- Joins a welding boom, in front, to its column, behind. Rollers on both sides let the boom travel and the carriage climb.
- Datum: plate centre; x toward the head, z up.
- Axle seats, 40 mm: boom rollers at x -458.5 and 461.5, z ±128; column rollers at x ±198, z -126.5 and 129.5. Welded bosses and cheeks lengthen them. Two ribs welded on the front, 520 mm long and 30 mm thick, at z -14 to 86 and -94 to -69, tie the cheeks.
- Boom drive: 78 mm pinion through (-372, -98); M10 bolts at (-275, -92), (-275, 3), (-345, 3).
- Fall arrest, behind: M16 pins at (0, 5), (0, 65), (142, -80). Springs at x ±37, z 20 to 138, reach 3.75 mm into the back.
- Slack switch: M4 at (-78, -22), (-58, -22). Cable clips: M4 along the lower back.
- Bottom edge: stop foot, M10 at x 162 and 278. Left edge: cable bracket, M8 at z -117 and -47.
- Load: 690 N at 3.01 m, so 8.1 kN on a column roller, plus the boom's own weight.
- 30 yearly.

Eight roller axles must stand square to one plane, so one flat plate carries them all. It is plasma cut from S355. The seats are bored after bosses, cheeks and ribs are welded on, so distortion does not tilt the rollers.

- **Outline:** 1010 x 360 mm with 40 mm corners. Every axle seat stays at least 23 mm inside the plate's edge.
- **Thickness 20 mm:** the M10 threads in the bottom edge keep 5 mm of steel on either side, and the M16 holes get 20 mm of thread. In its own plane the plate is hardly stressed: at full reach, head and boom put about 5 kN on a front boom roller, 263 mm outside the column seats, which bends the 360 mm height with under 5 N/mm², even across the seats' bores. Across its plane it works harder: the column rollers run 130 mm behind its middle and carry about 13 kN with the boom's weight, so 1.7 kN m bends it. Alone, the plate would see about 100 N/mm² at the spring pockets; with the two ribs it is about 35 N/mm², far under the yield of S355.
- **Pinion hole:** 84 mm, so that the pinion goes through from behind with 3 mm to spare all round. Its teeth run in front of the plate; only its 35 mm shaft stays in the hole, which leaves ample room to set the mesh.
- **Back:** pockets 5 mm deep let the arrest's springs lie close to the plate. Shallower ones, 1 mm deep, clear their screws' heads.

The model, in build123d:

```python
"""Carriage plate. The origin is the middle of its back face, which looks toward +y."""

from build123d import *

CORNERS = [(-1, -1), (1, -1), (1, 1), (-1, 1)]
COLUMN_W = 300
BOOM_H = 160
BOOM_Z = 1062
PLATE_W, PLATE_H, PLATE_T, PLATE_R = 1010, 360, 20, 40
ROLLER_OFF = 48
BOOM_ROLLER_X, COLUMN_ROLLER_X, ROLLER_Z = 460, COLUMN_W / 2 + ROLLER_OFF, BOOM_H / 2 + ROLLER_OFF
SPIGOT = 40
ECCENTRIC = 1.5
BOOM_BOSSES = [(i * BOOM_ROLLER_X + ECCENTRIC, k * ROLLER_Z) for i, k in CORNERS]
COLUMN_SEATS = [(i * COLUMN_ROLLER_X, k * ROLLER_Z + ECCENTRIC) for i, k in CORNERS]
FOOT_X = 220
FOOT_BOLT_X = (-58, 58)
ARREST_T = 12
ARREST_PLAY = 0.25
ANCHOR_PINS = [(0, 5), (0, 65)]
PAWL_PIVOT = (142, -80)
ANCHOR_SPRINGS, ANCHOR_SPRING_Z = [(s * 37, ARREST_PLAY + ARREST_T / 2) for s in (-1, 1)], (20, 138)  # 152 long when free: together 2650 N as fitted, 1950 N with the anchor down
ANCHOR_ARM_H = 18
ANCHOR_SEAT_H = 20
ANCHOR_ARM_Z = ANCHOR_SPRING_Z[0] - ANCHOR_ARM_H
SLACK_PLUNGER = 10
SLACK_GAP = 4
SLACK_SWITCH = (-68, ANCHOR_ARM_Z - SLACK_GAP - SLACK_PLUNGER)  # the top of its body
SLACK_HOLES = [(-10, -10), (10, -10)]
PINION_X = -372
PINION_Z = 964
ADJUSTER_BOLTS = [(97, 6), (97, 101), (27, 101)]
CARRIER_Z = 970
CARRIER_BOLT_Z = (-25, 45)
LIMIT_LOOM_Z = 893
LOOM_CLIPS = [*[(145 - 85 * k, LIMIT_LOOM_Z, 12) for k in range(4)], (-105, 935, 5)]  # x, z, cable: screwed, where the leads pass the column
CLIP_TAB = 8
CUT = Mode.SUBTRACT
FACING = {"+Z": Rot(0, 0, 0), "-Z": Rot(180, 0, 0), "+X": Rot(0, 90, 0), "-X": Rot(0, -90, 0), "+Y": Rot(-90, 0, 0), "-Y": Rot(90, 0, 0)}


def facing(way, x=0, y=0, z=0):
    """A place whose own z points that way."""
    return Pos(x, y, z) * FACING[way]


def ends(span):
    return tuple(sorted(span)) if isinstance(span, tuple) else (-span / 2, span / 2)


def pad(axis, sketch, span, mode=Mode.ADD):
    """Extrudes a sketch over a span of the axis."""
    low, high = ends(span)
    plane = {"X": Plane.YZ.offset(low), "Y": Plane.XZ.offset(-high), "Z": Plane.XY.offset(low)}[axis]
    extrude(plane * sketch, amount=high - low, dir=plane.z_dir, mode=mode)


def rod(axis, d, span, *spots, mode=Mode.ADD):
    low, high = ends(span)
    with Locations(*[facing("+" + axis, *point(axis, (low + high) / 2, spot)) for spot in spots or [(0, 0)]]):
        Cylinder(d / 2, high - low, mode=mode)


def point(axis, along, spot):
    k = "XYZ".index(axis)
    return [*spot[:k], along, *spot[k:]]


def hole(axis, d, span, *spots):
    rod(axis, d, span, *spots, mode=CUT)


def rounded(*corners):
    """An outline of corners (u, v), or (u, v, radius) where they are round."""
    with BuildSketch() as outline:
        Polygon(*[corner[:2] for corner in corners], align=None)
        for u, v, r in (corner for corner in corners if len(corner) == 3):
            fillet(outline.vertices().sort_by_distance((u, v, 0))[0], r)
    return outline.sketch


def slab(axis, u, v, r, span, mode=Mode.ADD):
    """A rectangle with round corners, extruded."""
    (u0, u1), (v0, v1) = ends(u), ends(v)
    with BuildSketch() as outline:
        with Locations(((u0 + u1) / 2, (v0 + v1) / 2)):
            RectangleRounded(u1 - u0, v1 - v0, r)
    pad(axis, outline.sketch, span, mode)


def anchor_pockets():
    """Corners and depth of the room for the anchor's springs and for their screws' heads, in the plate's back."""
    sizes = ((14, (ANCHOR_ARM_Z - 26, ANCHOR_SPRING_Z[1]), 5), (8, (ANCHOR_SPRING_Z[1] + ANCHOR_SEAT_H, PLATE_H / 2 + 10), 1))
    return [([(x + i * half, span[k > 0], 6) for i, k in CORNERS], deep) for x, _ in ANCHOR_SPRINGS for half, span, deep in sizes]


through, pinion = (-PLATE_T, 0), (PINION_X, PINION_Z - BOOM_Z)
with BuildPart() as plate:
    slab("Y", PLATE_W, PLATE_H, PLATE_R, through)
    hole("Y", SPIGOT, through, *BOOM_BOSSES, *COLUMN_SEATS)
    hole("Y", 84, through, pinion)
    hole("Y", 10, through, *[(pinion[0] + x, pinion[1] + z) for x, z in ADJUSTER_BOLTS])
    hole("Y", 16, through, *ANCHOR_PINS, PAWL_PIVOT)
    hole("Y", 4, (-14, 0), *[(SLACK_SWITCH[0] + x, SLACK_SWITCH[1] + z) for x, z in SLACK_HOLES])
    hole("Y", 4, (-14, 0), *[(x, z + d / 2 + CLIP_TAB - BOOM_Z) for x, z, d in LOOM_CLIPS])
    for corners, deep in anchor_pockets():
        pad("Y", rounded(*corners), (-deep, 0), CUT)
    hole("X", 8, (-PLATE_W / 2, 20 - PLATE_W / 2), *[(-PLATE_T / 2, CARRIER_Z - BOOM_Z + z) for z in CARRIER_BOLT_Z])
    hole("Z", 10, (-PLATE_H / 2, 26 - PLATE_H / 2), *[(FOOT_X + x, -PLATE_T / 2) for x in FOOT_BOLT_X])

result = plate.part
```
